Four quadcopter arms are clamped between a floor plate and this part, which lies under their roots. Sizes are in mm from the frame's centre, x forward.

- The arms run out 52 degrees either side of the x axis. They are 5 thick, and 17 wide at the outer screw.
- M3 button-head screws, heads 5.7 across, pass up at (±10, ±10) and (±21.3, ±27.3).
- The inner screws are 6 long. Their nuts begin 0.5 above the arms' underside and need at least 3 of thread.
- The outer screws are 12 long. Their nuts end 9.5 above the arms' underside and must be filled.
- A 2 mm key must reach screws at (±15.25, ±15.25) above.
- A 100 N knock on an arm's tip levers its root down with about 440 N at the inner screw.
- Target: 10 g at most, at low cost; 600 a year.

The screws settle the thickness. At 2 mm, the inner screw has 6 − 2 − 0.5 = 3.5 mm in its nut, and the outer one ends 0.5 mm past its own. At 3 mm the inner screw would have only 2.5 mm and the outer would not fill its nut.

The shape is an X whose legs follow the arms at 52 degrees. Each leg is 16.4 mm wide, inside the arm's 17 mm, and ends 42.6 mm from the centre, 8 mm beyond the outer screw. Large radii fill the corners between the legs.

Twelve 3.2 mm holes serve eight arm screws and four key passages.

Phenolic laminate, routed, keeps it cheap and under 10 g. Under an inner screw's head, 440 N on 17.5 mm² adds 25 MPa to the clamping pressure. That and the bending of the legs in a hard landing are to be tested. The outer edges are chamfered 0.4 mm on both faces.

The model, in FreeCAD:

```python
"""Brace."""

import FreeCAD as App
import Part
from FreeCAD import Vector
from math import cos, radians, sin

BRACE_T = 2
EDGE = 0.4
HOLE = 3.2
ARM_ANGLE = 52  # from the centre line
STACK = 30.5  # standard flight stack, M3
SMALL_STACK = 20  # standard small flight stack, M3; the inner arm screws lie on the same square
OUTER_R = 34.6  # outer arm screw
QUADRANTS = [(1, -1), (-1, -1), (-1, 1), (1, 1)]
ARM_COS, ARM_SIN = cos(radians(ARM_ANGLE)), sin(radians(ARM_ANGLE))
STACK_HOLES = [(i * STACK / 2, j * STACK / 2) for i, j in QUADRANTS]
INNER_HOLES = [(i * SMALL_STACK / 2, j * SMALL_STACK / 2) for i, j in QUADRANTS]
OUTER_HOLES = [(i * OUTER_R * ARM_COS, j * OUTER_R * ARM_SIN) for i, j in QUADRANTS]
BRACE_HALF, BRACE_END = 8.2, 42.6
BRACE_END_R, BRACE_FRONT_R, BRACE_SIDE_R = 7.5, 8, 4.5


def rims(plate):
    """The outer edges of both faces of a plate."""
    return [e for e in plate.Edges if abs(e.CenterOfMass.z - BRACE_T / 2) > EDGE]


def uprights(plate):
    """The edges through the thickness of a plate."""
    return [e for e in plate.Edges if abs(e.CenterOfMass.z - BRACE_T / 2) < EDGE]


def brace_plate():
    arm = Part.makeBox(2 * BRACE_END, 2 * BRACE_HALF, BRACE_T, Vector(-BRACE_END, -BRACE_HALF, 0))
    arm = arm.makeFillet(BRACE_END_R, uprights(arm))
    arms = [arm.rotated(Vector(0, 0, 0), Vector(0, 0, 1), angle) for angle in (ARM_ANGLE, -ARM_ANGLE)]
    plate = arms[0].fuse(arms[1]).removeSplitter()
    plate = plate.makeFillet(BRACE_FRONT_R, [e for e in uprights(plate) if abs(e.CenterOfMass.y) < 1])
    return plate.makeFillet(BRACE_SIDE_R, [e for e in uprights(plate) if abs(e.CenterOfMass.x) < 1])


brace = brace_plate()
brace = brace.makeChamfer(EDGE, rims(brace))
holes = [
    Part.makeCylinder(HOLE / 2, BRACE_T + 2, Vector(x, y, -1))
    for x, y in INNER_HOLES + STACK_HOLES + OUTER_HOLES
]

result = brace.cut(holes)
Part.show(result)
```
